Job: pass the torque from a splined shaft to a track sprocket, up to 3,090 Nm, and close the hub's outer end. Two a carrier, 80 a year.

Datum is the outer face of the sprocket ring that this part clamps; outward is positive.
- Hub: bore 99.96, seven M12 threads on a 140 circle, the first straight down. Three 10 mm spring pins on the same circle stand out 8 mm, at the top and 102.9° either side of it.
- Inside the hub, a bearing nut 85 across ends at -1.5 and a fixed spindle 65 across at +2. Neither may be touched.
- Shaft: involute spline JIS D 2001 48 x 22 x 2, ending at +41. It is drawn out through this part for towing.
- Cap: 115 across, reaching 13 mm into this part: 9 mm of thread M72 x 2, and an O-ring 69 x 3 in the 4 mm under its rim.

The hub is full of grease; outside are mud and hose water.

One turned part in C45 can hold spline, seals and cap thread on a common axis. The spline is broached through, and nickel plating keeps rust off.

The flange is 170 x 14 mm, with seven 13 mm holes. Three blind holes take the pins, which carry the torque at 3,090 / 0.07 / 3 = 14.7 kN each.

A 9 mm spigot, 99.88 across with an O-ring groove, centres the part and seals the hub. Inside it a recess of 88 mm, 4 mm past the datum, clears nut and spindle.

The 115 mm boss stands 54 mm out and matches the cap. Its M72 x 2 thread is wide enough for the shaft to pass, and a wider mouth holds the cap's O-ring. Below it lie 34 mm of spline, chamfered 3 mm at both ends so that the shaft finds its way in. The 28 mm left carry about 125 MPa if all teeth share.

CAD program (CadQuery, mm):

```python
"""Drive flange."""

from math import acos, cos, degrees, pi, radians, sin, tan
import cadquery as cq

SIDES = (-1, 1)
LEAD = 0.5  # lead-in chamfer
PRESS = 0.04
REGISTER = 0.08
FLANGE_D = 170
FLANGE_T = 14
FLANGE_CIRCLE = 140
FLANGE_SCREWS = 7
BOSS_CAP_D = 115
FLANGE_BOSS, FLANGE_SPIGOT, FLANGE_RECESS, CAP_THREAD = 54, 9, (88, 4), (72, 2, 13)
TAPER_D = 100
CUP_SEAT = TAPER_D - PRESS
DOWEL_D = 10
DOWEL_SLIP = 0.1
HUB_DOWEL = (80, 8)
SPLINE_D, SPLINE_MODULE, SPLINE_TEETH, SPLINE_ANGLE, SPLINE_SHIFT = 48, 2, 22, 20, 0.8  # involute spline JIS D 2001 48 x 22 x 2, flank fit
SPLINE_PILOT = SPLINE_D - 2 * SPLINE_MODULE
SPLINE_PLAY = 0.1
SPLINE_LEAD = 3
FLANGE_FLOOR = FLANGE_BOSS - CAP_THREAD[2] - 3
O_RING_GROOVE = (4, 2.4)
CAP_SEAL_BORE = CAP_THREAD[0] - 3 + 2 * O_RING_GROOVE[1]
CLEAR = {3: 3.2, 4: 4.5, 5: 5.5, 6: 6.6, 8: 9, 10: 11, 12: 13, 16: 17, 24: 24.5}


def polar(r, angle, x=0, y=0):
    return x + r * cos(radians(angle)), y + r * sin(radians(angle))


def circle(d, count, start=0):
    return [polar(d / 2, start + k * 360 / count) for k in range(count)]


def spun(*points):
    """Revolves a half section about Z. Corners are (diameter, z)."""
    section = cq.Workplane("XZ").polyline([(d / 2, z) for d, z in points]).close()
    return section.revolve(360, (0, 0, 0), (0, 1, 0))


def spline_flanks(root, tip, play=0.0, steps=3):
    """For each tooth of the involute spline, the points up one flank and down the other."""
    pitch_d, pressure = SPLINE_MODULE * SPLINE_TEETH, radians(SPLINE_ANGLE)
    involute = lambda a: tan(a) - a
    thick = SPLINE_MODULE * (pi / 2 + 2 * SPLINE_SHIFT * tan(pressure)) + play
    levels = [root + (tip - root) * k / steps for k in range(steps + 1)]
    half = [degrees(thick / pitch_d + involute(pressure) - involute(acos(pitch_d * cos(pressure) / d))) for d in levels]
    return [[[polar(d / 2, k * 360 / SPLINE_TEETH + way * h) for d, h in zip(levels, half)][::-way] for way in SIDES] for k in range(SPLINE_TEETH)]


def spline_socket():
    return [p for tooth in spline_flanks(SPLINE_PILOT + SPLINE_PLAY, SPLINE_D, SPLINE_PLAY) for flank in tooth for p in flank]


def o_ring_groove(d, z):
    """The corners of a groove in diameter d, about z."""
    width, depth = O_RING_GROOVE
    return [(d, z - width / 2), (d - 2 * depth, z - width / 2), (d - 2 * depth, z + width / 2), (d, z + width / 2)]


HUB_DOWELS = [polar(FLANGE_CIRCLE / 2, 90 + k * 720 / FLANGE_SCREWS) for k in (-1, 0, 1)]  # the hub's spring pins, which carry the torque

(recess, deep), (thread, pitch, _), spigot = FLANGE_RECESS, CAP_THREAD, CUP_SEAT - REGISTER
floor, root, land = FLANGE_FLOOR, SPLINE_PILOT + SPLINE_PLAY, FLANGE_BOSS - O_RING_GROOVE[0]

flange = spun(
    (recess, -FLANGE_SPIGOT),
    (spigot - 2 * LEAD, -FLANGE_SPIGOT), (spigot, -FLANGE_SPIGOT + LEAD),
    *o_ring_groove(spigot, -FLANGE_SPIGOT / 2),
    (spigot, 0), (FLANGE_D, 0),
    (FLANGE_D, FLANGE_T - 1), (FLANGE_D - 2, FLANGE_T),
    (BOSS_CAP_D, FLANGE_T),
    (BOSS_CAP_D, FLANGE_BOSS - LEAD), (BOSS_CAP_D - 2 * LEAD, FLANGE_BOSS),
    (CAP_SEAL_BORE + 2 * LEAD, FLANGE_BOSS), (CAP_SEAL_BORE, FLANGE_BOSS - LEAD),
    (CAP_SEAL_BORE, land), (thread, land),
    (thread, floor + 2 * pitch), (thread + 1, floor + 2 * pitch), (thread + 1, floor),
    (root + 2 * SPLINE_LEAD, floor), (root, floor - SPLINE_LEAD),
    (root, deep + SPLINE_LEAD), (root + 2 * SPLINE_LEAD, deep),
    (recess, deep),
)
flange = flange.cut(cq.Workplane("XY").polyline(spline_socket()).close().extrude(FLANGE_BOSS))
flange = flange.cut(
    cq.Workplane("XY").pushPoints(circle(FLANGE_CIRCLE, FLANGE_SCREWS, -90)).circle(CLEAR[12] / 2).extrude(FLANGE_T)
)

# Drilled upward from the flange's face, with the drill's cone.
drill_d, drill_depth = DOWEL_D + DOWEL_SLIP, HUB_DOWEL[1] + LEAD
drill = spun((0, 0), (drill_d, 0), (drill_d, drill_depth), (0, drill_depth + 0.3 * drill_d))
for x, y in HUB_DOWELS:
    flange = flange.cut(drill.translate((x, y, 0)))

result = flange
```
